The forearm of a welding robot is a hollow link, 285 mm long between its joint faces, with four thin cables inside. Lengths run from its rear face.

At the rear it meets a hub 136 across, with an 88 mm spigot 8 high and twelve M5 threads on a 114 circle. At 285 it meets a fork 120 across, with a 92 mm socket 6 deep and twelve M4 threads on a 107 circle, turned by 15°. Screws can enter only from the link's own side of each joint. In a hard stop the rear end sees up to 610 N m of bending and 98 N m of torsion; a 6 kg load, 720 from the rear face, should sag by less than 0.1 mm through this link. Spatter will hit it. Make 300 a year.

A tube with a flange at each end would waste most of a solid bar, so it is a cored sand casting in A356-T6. Both flanges are turned and drilled; the barrel stays as cast and is painted.

The barrel is 96 outside and 84 inside. More would crowd the screws, which go in beside it: the M4 heads at the front clear it by 2 mm. Its section modulus is 35,900 mm³, so 610 N m gives 17 MPa. Stiffness is also enough: the 6 kg load bends the tube by about 0.08 mrad, or roughly 0.05 mm at the load.

The rear flange is 136 across and 11 thick, with an 88 mm socket 9 deep. A short cone leads from there into the bore, so cables do not catch. The front flange is 120 across and 10 thick, with a 92 mm spigot 5 high that stops short of the fork's socket floor.

CAD program (OpenSCAD, mm):

```openscad
// Forearm tube, along X. x = 0 is level with the robot's elbow axis, axis 3: the rear face is at x = -138, and the joint face at the fork, 285 on, at x = -423.

$fn = 180;
eps = 0.1;

FOREARM = 640;  // axis 3 to the wrist centre
LEAD_IN = 0.6;  // chamfer at the mouth of a seat
FIT = 0.02;
CLEARANCE_M4 = 4.5;
CLEARANCE_M5 = 5.5;

TUBE = 96;
TUBE_BORE = 84;
TUBE_REAR = -138;
TUBE_REAR_FLANGE = [136, 11];  // diameter, thickness
TUBE_FRONT_FLANGE = [120, 10];
TUBE_SOCKET = 88;
TUBE_SPIGOT = 92;
FORK_END = 217;
TUBE_FRONT = FORK_END - FOREARM;
TUBE_END = TUBE_FRONT - 5;

// Inner faces of the flanges
REAR_LEVEL = TUBE_REAR - TUBE_REAR_FLANGE[1];
FRONT_LEVEL = TUBE_FRONT + TUBE_FRONT_FLANGE[1];

module bolt_circle(diameter, count, start = 0) {
    for (k = [0 : count - 1])
        rotate(start + 360 * k / count)
            translate([diameter / 2, 0, 0])
                children();
}

// Half section: radius, level along the tube
module tube_profile() {
    bore = TUBE_BORE / 2;
    spigot = (TUBE_SPIGOT - FIT) / 2;
    front = TUBE_FRONT_FLANGE[0] / 2;
    rear = TUBE_REAR_FLANGE[0] / 2;
    socket = TUBE_SOCKET / 2;
    c = LEAD_IN;

    polygon([
        // spigot
        [bore + c, TUBE_END],
        [spigot - c, TUBE_END],
        [spigot, TUBE_END + c],
        [spigot, TUBE_FRONT],
        // front flange
        [front - c, TUBE_FRONT],
        [front, TUBE_FRONT + c],
        [front, FRONT_LEVEL - c],
        [front - c, FRONT_LEVEL],
        // tube
        [TUBE / 2, FRONT_LEVEL],
        [TUBE / 2, REAR_LEVEL],
        // rear flange
        [rear - c, REAR_LEVEL],
        [rear, REAR_LEVEL + c],
        [rear, TUBE_REAR - c],
        [rear - c, TUBE_REAR],
        // socket and bore
        [socket + c, TUBE_REAR],
        [socket, TUBE_REAR - c],
        [socket, TUBE_REAR - 9],
        [bore, TUBE_REAR - 11],
        [bore, TUBE_END + c]
    ]);
}

module rear_holes() {
    translate([0, 0, REAR_LEVEL - eps])
        bolt_circle(114, 12)
            cylinder(d = CLEARANCE_M5, h = TUBE_REAR_FLANGE[1] + 2 * eps);
}

module front_holes() {
    translate([0, 0, TUBE_FRONT - eps])
        bolt_circle(107, 12, 15)
            cylinder(d = CLEARANCE_M4, h = TUBE_FRONT_FLANGE[1] + 2 * eps);
}

module tube() {
    rotate([90, 0, 90])
        difference() {
            rotate_extrude() tube_profile();
            rear_holes();
            front_holes();
        }
}

tube();
```
